Pressed onto the toothed stub of a steel pinion, this wheel takes a servo's torque into the last reduction: 0.88 N m at stall, 333 rpm at most. The stub has 11 teeth of module 0.5, shift 0.48, turned to 6.0 mm across the tips, and stands 3.05 mm above its shoulder; from that shoulder, another gear turns 0.4 mm below and a bush face lies 3.2 mm above. The wheel is driven 3.7:1 at 9.5 mm centres by 10 steel teeth of module 0.4, shift 0.4, that reach up to 3.05 mm above the shoulder, and a 6.6 mm shaft stands 11.2 mm from its axis; 100,000 wheels a year, greased.

Strength decides the width. At stall the teeth carry 0.88 N m / 7.48 mm = 118 N, so the wheel uses nearly all the height there is: 3 mm, which leaves 0.2 mm to the bush. I estimate about 230 MPa at the roots, to be confirmed by test. Hard phosphor bronze yields at 450 MPa and runs well against steel.

The shaft beside it limits the radius to 7.9 mm. With 37 teeth and a shift of -0.14, which the 9.5 mm centres call for, the tips reach 7.74 mm and pass the shaft by about 0.16 mm.

Both faces are flat, so the blank is punched from 3 mm strip, broached and hobbed. The broached bore matches the stub's teeth: the flanks take the torque, and the tips are tight by 0.02 mm to hold the wheel in place.

CAD program (build123d, mm):

```python
"""Third wheel."""

import math
from build123d import *

CENTRES_2 = 9.5
CENTRES_4 = 11.2
STAGE_3 = (0.4, 10, 37, 0.4, CENTRES_2, 0.04)
STAGE_4 = (0.5, 11, 33, 0.48, CENTRES_4, 0.04)
PRESSURE_ANGLE, PINION_BACKLASH = 20, 0.01  # the wheel takes the rest
WHEEL_3_Z = (32.8, 35.8)
STUB_3 = (6.0, 5.0)
STUB_PRESS = 0.02  # on the tips alone, so that the pinion's bore keeps its size


def polar(radius, degrees):
    return radius * math.cos(math.radians(degrees)), radius * math.sin(math.radians(degrees))


def span(heights):
    return heights[1] - heights[0]


def involute(angle):
    return math.tan(angle) - angle


def pinion_of(stage):
    module, teeth, _, shift, _, _ = stage
    return module, teeth, shift, PINION_BACKLASH


def wheel_of(stage):
    """Its shift is what the centres leave after the pinion's."""
    module, pinion_teeth, teeth, pinion_shift, centres, backlash = stage
    pressure, mean_teeth = math.radians(PRESSURE_ANGLE), (pinion_teeth + teeth) / 2
    working = math.acos(module * mean_teeth * math.cos(pressure) / centres)
    both_shifts = mean_teeth * (involute(working) - involute(pressure)) / math.tan(pressure)
    return module, teeth, round(both_shifts - pinion_shift, 2), round(backlash - PINION_BACKLASH, 2)


def tip_d(gear):
    module, teeth, shift, _ = gear
    return module * (teeth + 2 + 2 * shift)


def half_tooth(gear, radius):
    """Half the angle of an involute tooth at a radius."""
    module, teeth, shift, backlash = gear
    pressure, pitch_r = math.radians(PRESSURE_ANGLE), module * teeth / 2
    here = math.acos(min(1, pitch_r * math.cos(pressure) / radius))
    thickness = module * (math.pi / 2 + 2 * shift * math.tan(pressure)) - backlash
    return math.degrees(thickness / (2 * pitch_r) + involute(pressure) - involute(here))


def all_round(tooth, teeth):
    """The face that one tooth's line gives when it is patterned round the axis."""
    return Face(Wire([edge.rotate(Axis.Z, k * 360 / teeth) for k in range(teeth) for edge in tooth.edges()]))


def gear_outline(gear):
    """Involute teeth with rounded roots, the first one on +x."""
    module, teeth, _, _ = gear
    pitch, tip = 360 / teeth, tip_d(gear) / 2
    root = tip - 2.25 * module
    foot = root + 0.3 * module
    flank = (foot, (foot + tip) / 2, tip)
    rising, falling = ([polar(r, side * half_tooth(gear, r)) for r in flank] for side in (-1, 1))
    with BuildLine() as tooth:
        ThreePointArc(*rising)
        ThreePointArc(rising[-1], (tip, 0), falling[-1])
        ThreePointArc(*falling[::-1])
        ThreePointArc(falling[0], polar(root, pitch / 2), polar(foot, pitch - half_tooth(gear, foot)))
    return all_round(tooth, teeth)


def serration(pinion, stub):
    """Corners of the broached bore that takes a pinion's stub teeth: tight on their tips, size for size on their flanks."""
    outer, inner = (stub[0] - STUB_PRESS) / 2, stub[1] / 2
    flank = (inner, (inner + outer) / 2, outer)
    corners = (*((r, -1) for r in flank), (outer, 0), *((r, 1) for r in flank[::-1]))
    return [polar(r, k * 360 / pinion[1] + side * half_tooth(pinion, r)) for k in range(pinion[1]) for r, side in corners]


gear = wheel_of(STAGE_3)
width = span(WHEEL_3_Z)
its_pinion = pinion_of(STAGE_4)
stub = STUB_3

with BuildPart() as part:
    extrude(gear_outline(gear), width)
    with BuildSketch():
        Polygon(*serration(its_pinion, stub), align=None)
    extrude(amount=width, mode=Mode.SUBTRACT)

result = part.part
```
